The rotor of an outrunner motor needs its outer ring, which closes the magnetic path behind the magnets and joins them to the bell. Heights are from the motor's mounting face.

Fourteen magnets, each 6.8 mm wide, 12 mm high and 1.3 mm thick, stand from 14 to 26 mm. Their curved backs lie on a 39.06 mm circle and are glued to the ring. The field in the air gap is about 1.2 T.

Above them the aluminium bell offers a spigot of 40.57 mm, ending at a shoulder at 29 mm. The bell's rim is 43 mm across; don't stand out past it. Stay above 11 mm, clear of the fixed base.

The rotor reaches 15,000 rpm and 0.8 N m. Each magnet weighs 0.8 g. It flies in dry weather, with some damp grass. 200 rings a year.

The ring must carry flux first and force second. Mild steel S235 does both and turns easily; paint keeps off rust.

Half of each magnet's flux runs round the ring each way: 1.2 T x 6.8 x 12 / 2 = 49 µWb. The full 43 mm outside over a 39.1 mm bore, 16 mm long, gives 31 mm²; the step in the bore and the grooves leave about 28 mm² of steel. That is about 1.7 T, right at the steel's knee, so the wall cannot be thinner. Six grooves, 0.2 mm deep, leave 1.75 mm behind the magnets.

Force is small by comparison. At 15,000 rpm each magnet presses outward with about 37 N, straight against the steel.

Over the top 3 mm the bore steps out to 40.5 mm. It presses onto the spigot with 0.07 mm of interference, and the step lies level with the magnets' upper ends. Both bores are cut in one chucking, so that magnets and bell share an axis.

The part in CadQuery (millimetres):

```python
"""Flux ring. Its wall carries the magnets' flux right at the steel's knee, about 1.7 T."""

import cadquery as cq

BELL_D, RING_Z, RING_TOP = 43, 13, 29
RING_BORE, RING_SEAT = 39.1, 40.5  # behind the magnets, and over the bell's spigot
RIBS, RIB_PITCH, RIB_W, RIB_DEPTH, RIB_FIRST = 6, 1.2, 0.6, 0.2, 2.7
MAGNET_H = 12
MAGNET_Z = 14
SPIGOT_Z = MAGNET_Z + MAGNET_H

RIB_TOPS = [RING_TOP - RIB_FIRST - k * RIB_PITCH for k in range(RIBS)]

bore, seat, rim = RING_BORE / 2, RING_SEAT / 2, BELL_D / 2
ring = (
    cq.Workplane("XZ")
    .polyline([(bore, RING_Z), (rim - 0.3, RING_Z), (rim, RING_Z + 0.3), (rim, RING_TOP),
               (seat + 0.3, RING_TOP), (seat, RING_TOP - 0.3), (seat, SPIGOT_Z), (bore, SPIGOT_Z)])
    .close()
    .revolve(360, (0, 0, 0), (0, 1, 0))
)
for top in RIB_TOPS:
    groove = (
        cq.Workplane("XY", origin=(0, 0, top - RIB_W))
        .circle(rim + 1)
        .circle(rim - RIB_DEPTH)
        .extrude(RIB_W)
    )
    ring = ring.cut(groove)

result = ring
```
